At the end of a robot arm, grippers bolt onto this piece, which also houses a small circuit board. Heights count down from the face toward the last joint.

- Joint: spigot 67 mm across, 8.5 mm long; eight radial countersunk M3, 4.6 mm down, from 22.5° in 45° steps; 3 mm pin at 0°, 3 mm down; rubber band on a 76 mm seat.
- Tool: ISO 9409-1-50-4-M6 face at 55 mm, pin hole at 0°.
- Board: 56 mm across, on two M3 standoffs 8 mm high, at radius 22, 90° and 270°; plugs on its joint side.
- In the side, 27 mm down: a socket M8 × 0.5 at 0° (14 mm seat) and a button M12 × 0.75 at 125° (18 mm seat).
- The piece itself no wider than the 84 mm joint.
- 100 N and 36 N·m at the tool, often changed; splashes. 500 a year.

Tools are changed often, so the face should resist scratches. The piece is turned from 6061-T6 bar, which gives bore, spigot and recess on one axis, and then anodised.

It is a cup 78 mm across. Its 12 mm floor holds the M6 threads, 8 mm deep and blind, so splashes can't reach the board through them. 36 N·m of tilt pulls the worst screw with 36 / (2 × 0.025) = 720 N. The standard's 31.5 mm recess takes 6 mm of the floor and leaves 6. The 63 mm spigot is 7 mm high.

The room inside is 62 mm across: 3 mm round the board, and about 25 mm above it for plugs and wires. This leaves an 8 mm side wall. Flat seats milled 37.5 mm from the axis give socket and button an even face to seal on, with 6.5 mm of thread behind. At the joint the wall steps down to the band's seat.

The part in build123d (millimetres):

```python
"""Tool flange."""

from math import cos, radians, sin
from types import SimpleNamespace
from build123d import *

TOOL_OFFSET = 103
SEAM_GAP = 1  # between a housing and the link that turns against it
LEAD_IN = 0.5
SLIP = 0.03
CLOSE = 0.02  # play of a dowel, of a pilot that centres a bearing, and of a bearing's sliding or bonded ring
PIN_D = 3
PIN_ROW = 3
PITCH = {2: 0.4, 2.5: 0.45, 3: 0.5, 4: 0.7, 5: 0.8, 6: 1, 8: 1.25, 12: 1.75}
CLEARANCE = {2: 2.2, 2.5: 2.7, 3: 3.4, 4: 4.5, 5: 5.5, 6: 6.6, 8: 9}
SUNK_HEAD = 2.24  # ISO 10642: head over thread
HEAD_SUNK = 0.3  # seam screws lie so far under the band
BOARD_T = 1.6
POST_THREAD = 3
POST_STUD = 6
SHORT_POST = 8
WAVE_GAP = 1
INPUT_LIP = 1
INPUT_SHOULDER = 2
INPUT_AIR = 0.5
READ_HEAD = 1.3
READ_GAP = 0.4
RING_T = 4
RING_AIR = 0.5
SHIELD_WEB = 2.5
SHIELD_PILOT = 2


def seam_size(**sizes):
    """A seam's sizes, with those that follow from them."""
    j = SimpleNamespace(**sizes)
    j.band_r = j.port_r - 1.5  # seat of the seam band
    j.seam_thread = j.seam_screw[1] + 1.5 * PITCH[j.seam_screw[0]]
    return j


def joint_size(**sizes):
    """A joint's sizes, with the heights along its axis that follow from them."""
    j = seam_size(**sizes)
    j.out = -j.front - SEAM_GAP  # output face of the gear
    j.seat = j.out + j.gear_front  # back of the gear's flange
    j.ledge = j.seat + j.carrier_flange
    j.ledge_top = j.ledge + j.ledge_t
    j.gear_back = j.seat + j.gear_depth
    j.input_end = j.gear_back + 6
    j.cup_floor = j.seat - 3
    j.cup_bore = j.input_seat + 2 * (INPUT_LIP + INPUT_AIR)
    j.input_bearing_z = j.cup_floor - INPUT_SHOULDER - j.input_bearing_w
    j.stack_top = j.stack_z + j.stack
    j.floor = j.stack_top + j.winding + 2  # inside of the carrier's rear wall
    j.bearing_z = j.floor - WAVE_GAP
    j.deck = j.floor + j.bearing_w + 1.5  # outside of it
    j.shield = j.deck - SHIELD_PILOT
    j.shield_bore = j.brake_d + 3
    j.motor_ring = j.deck + j.brake_h + RING_AIR
    j.web = j.motor_ring + RING_T + RING_AIR
    j.reader = j.web + SHIELD_WEB
    j.output_ring = j.reader + BOARD_T + READ_HEAD + READ_GAP
    j.boss_top = j.output_ring - RING_AIR
    j.tube_bearing_z = j.boss_top - j.tube_bearing_w
    j.tube_seat = j.tube_d - 1
    j.tube_top = j.output_ring + RING_T + RING_AIR
    j.board = j.reader + SHORT_POST
    j.cap_seat = j.board + BOARD_T + j.top_post
    return j


SMALL = joint_size(
    name="Small", radius=42, front=47, port=52, port_r=39.5, rim=34, crown=76, cap_corner=7, cap_dome=2, cap_taper=2.5, blend=3,
    wall=3.5, spigot_d=67, spigot=8.5, window_d=59, seam_screw=(3, 10), seam_screws=8, seam_row=4.6, ledge_t=7,
    gear_d=74, gear_flange=7, gear_pcd=67, gear_screw=(3, 16), gear_screws=8, gear_body=54, gear_front=19,
    gear_depth=18, cup_d=35.5, output_d=45, output_pcd=34, output_screw=(3, 10), pilot_d=24, roller=2.2,
    input_d=27, input_pcd=21.5, input_bore=14, rotor_screw=(2, 16), flange_web=4.5, flange_recess=48,
    input_seat=17, input_bearing_d=26, input_bearing_w=5, cup_boss_d=27,  # the input bearing is a 6803
    stator_d=50, stator_bore=35, stator_rim=1.6, stack=8, stack_z=-1, winding=4, rotor_bore=26,
    carrier_d=60, carrier_flange=3, lead_notch=10, lead_r=21, bearing="6802", bearing_bore=15, bearing_d=24, bearing_w=5,
    shaft_bore=11, shaft_shoulder=16.6, brake_bore=14.5, flat=6.5, tube_d=10, tube_bore=7, wave_t=0.3,
    brake_d=36, brake_h=10, brake_pcd=30, brake_screw=(2.5, 12), ring_d=34,
    tube_bearing="679", tube_bearing_d=14, tube_bearing_w=4.5, boss_d=18, shield_window=30, shield_screw=(3, 25), sink=False,
    post_r=26.5, top_post=20, board_d=66, board_hole=14, socket_r=24, motor_socket_r=25, data_socket=(27, 64), bundle=3.6)
TOOL_L = TOOL_OFFSET + SMALL.out
TOOL_R, TOOL_ROOM_D, TOOL_FLOOR, TOOL_NOSE = 39, 62, 12, 7
ISO_D, ISO_PCD, ISO_THREAD, ISO_PIN, ISO_RECESS, ISO_DEPTH = 63, 50, 6, 6, 31.5, 6  # ISO 9409-1-50-4-M6
ISO_THREAD_DEPTH = 8
TOOL_PORT_Z, TOOL_PORT_FACE = -27, 37.5
TOOL_PORTS = {"socket": (0, 8, 0.5, 14), "button": (125, 12, 0.75, 18)}  # angle, thread, pitch, spot face
TOOL_POST_R = 22
TOOL_POST_ANGLES = (90, 270)
DOWN = (Align.CENTER, Align.CENTER, Align.MAX)


def chamfered(points):
    """Corners (r, z); a third number breaks that corner by so much."""
    out = []
    for before, p, after in zip([points[-1], *points], points, [*points[1:], points[0]]):
        here = Vector(*p[:2])
        ends = [here + (Vector(*q[:2]) - here).normalized() * p[2] for q in (before, after)] if len(p) > 2 else [here]
        out += [(e.X, e.Y) for e in ends]
    return out


def half_section(points, plane=Plane.XZ):
    """The half section of a round piece, through corners (r, z)."""
    with BuildSketch(plane) as sketch:
        with BuildLine():
            Polyline(*chamfered(points), close=True)
        make_face()
    return sketch.sketch


def polar(r, angle, z=0):
    return r * cos(radians(angle)), r * sin(radians(angle)), z


def bolt_circle(d, count, z=0, start=0):
    return [Pos(polar(d / 2, start + 360 * k / count, z)) for k in range(count)]


def radial(r, angle, z):
    """A place on a cylinder, with z pointing outward."""
    return Rot(0, 0, angle) * Pos(r, 0, z) * Rot(0, 90, 0)


def seam_hole_places(j):
    return [radial(j.band_r - HEAD_SUNK, 360 * (k + 0.5) / j.seam_screws, -j.seam_row) for k in range(j.seam_screws)]


def seam_notch(j):
    """Inner radius, outer radius and depth of the notch for the seam's pin."""
    return j.spigot_d / 2 - 1, j.band_r + 1, PIN_ROW + PIN_D / 2 + 0.5


def drill(places, d, depth):
    """Holes down from each place, in the part that is being built."""
    with Locations(*places):
        Cylinder(d / 2, depth, align=DOWN, mode=Mode.SUBTRACT)


def countersink(places, thread, depth):
    with Locations(*[p * Pos(0, 0, 1) for p in places]):
        head, hole = SUNK_HEAD * thread / 2 + 1, CLEARANCE[thread] / 2
        Cone(hole, head, head - hole, align=DOWN, mode=Mode.SUBTRACT)
    drill(places, CLEARANCE[thread], depth)


def notch(frame, inner, outer, depth, width=PIN_D + CLOSE):
    """A slot along the frame's x and down from it."""
    with BuildSketch(Plane(frame)) as slot:
        with Locations(((inner + outer) / 2, 0)):
            SlotCenterToCenter(outer - inner, width)
    extrude(slot.sketch, -depth, mode=Mode.SUBTRACT)


def cut_seam_holes(j, seam):
    countersink([seam * p for p in seam_hole_places(j)], j.seam_screw[0], j.band_r - j.spigot_d / 2 + 1)
    notch(seam, *seam_notch(j))


def tool_profile():
    j, nose = SMALL, TOOL_NOSE - TOOL_L
    return [(0, ISO_DEPTH - TOOL_L), (ISO_RECESS / 2, ISO_DEPTH - TOOL_L), (ISO_RECESS / 2, -TOOL_L, LEAD_IN),
            ((ISO_D - SLIP) / 2, -TOOL_L, LEAD_IN), ((ISO_D - SLIP) / 2, nose), (TOOL_R, nose, 3), (TOOL_R, -j.spigot),
            (j.band_r, -j.spigot), (j.band_r, 0), (j.spigot_d / 2, 0, LEAD_IN), (j.spigot_d / 2, -j.spigot),
            (TOOL_ROOM_D / 2, -j.spigot), (TOOL_ROOM_D / 2, TOOL_FLOOR - TOOL_L), (0, TOOL_FLOOR - TOOL_L)]


def tool_post_places(z):
    return [Pos(polar(TOOL_POST_R, angle, z)) for angle in TOOL_POST_ANGLES]


def tool_port(name):
    return radial(TOOL_PORT_FACE, TOOL_PORTS[name][0], TOOL_PORT_Z)


with BuildPart() as flange:
    revolve(half_section(tool_profile()), Axis.Z)
    cut_seam_holes(SMALL, Location())
    drill(bolt_circle(ISO_PCD, 4, ISO_THREAD_DEPTH - TOOL_L, 45), ISO_THREAD, ISO_THREAD_DEPTH)
    drill(bolt_circle(ISO_PCD, 1, ISO_DEPTH - TOOL_L), ISO_PIN, ISO_DEPTH)
    drill(tool_post_places(TOOL_FLOOR - TOOL_L), POST_THREAD, POST_STUD + 1)
    for name, (_, thread, _, spot) in TOOL_PORTS.items():
        drill([tool_port(name) * Pos(0, 0, 3)], spot, 3)
        drill([tool_port(name)], thread, 9)

result = flange.part
```
